Six posts hang a drone's parachute canister from the plate that carries it, which makes 300 a year. The canister is a 64 mm tube with a 1 mm wall, standing through the plate; measured from its axis and the plate's underside, an M3 stud comes down through the plate at 36 mm radius and reaches 4 mm below it, and 36.5 mm below the plate an M3 screw passes inward through the post and the tube wall into the canister's base. Firing the parachute drives the base down with 1 kN, shared by the six, and the craft flies in dry weather.

Each post takes 1,000 / 6 = 167 N in tension. The stud is 36 mm from the axis and the tube's surface 32 mm, so a bar 8 mm square, centred on the stud, lies against the tube. Stock 6061 bar in that size only has to be sawn.

The length is 42 mm, which leaves 5.5 mm below the middle of the cross screw. That screw passes through a 3.4 mm hole. The section left there is (8 − 3.4) × 8 = 37 mm², so the mean tensile stress is 4.5 MPa.

The top end is tapped M3, 8 mm deep, so the 4 mm stud cannot bottom. Drilling and tapping are followed by tumbling and anodising.

CAD program (CadQuery, mm):

```python
"""Canister post.

Z = 0 is the post's lower end, so the plate's underside is at Z = 42. The stud's axis is X = Y = 0, and X points away from the canister's axis.
FLOOR (the plate's underside) and CAN_SCREW_Z are heights from a level 2.5 mm below the plate's underside.
"""

import cadquery as cq

PITCH = {2.2: 0.99, 2.5: 0.45, 2.9: 1.305, 3: 0.5, 4: 0.7, 5: 0.8, 8: 1.25, 12: 0.75}
CLEAR = {2.2: 2.5, 2.5: 2.9, 2.9: 3.3, 3: 3.4, 4: 4.5, 5: 5.5}

PLATE = 2.5
FLOOR = PLATE
CAN_POST = (8, 42)
CAN_SCREW_Z = -34


def tapped_hole(body, face, d, depth, run_out=3):
    """A tapped hole in the middle of a face, drilled run_out pitches deeper."""
    body = body.faces(face).workplane().hole(d, depth)
    return body.faces(face).workplane().hole(d - PITCH[d], depth + run_out * PITCH[d])


post = cq.Workplane("XY").box(CAN_POST[0], CAN_POST[0], CAN_POST[1], centered=(True, True, False))
post = tapped_hole(post, ">Z", 3, 8)
post = (
    post.faces(">X")
    .workplane(origin=(0, 0, CAN_SCREW_Z - FLOOR + CAN_POST[1]))
    .hole(CLEAR[3])
)

result = post
```
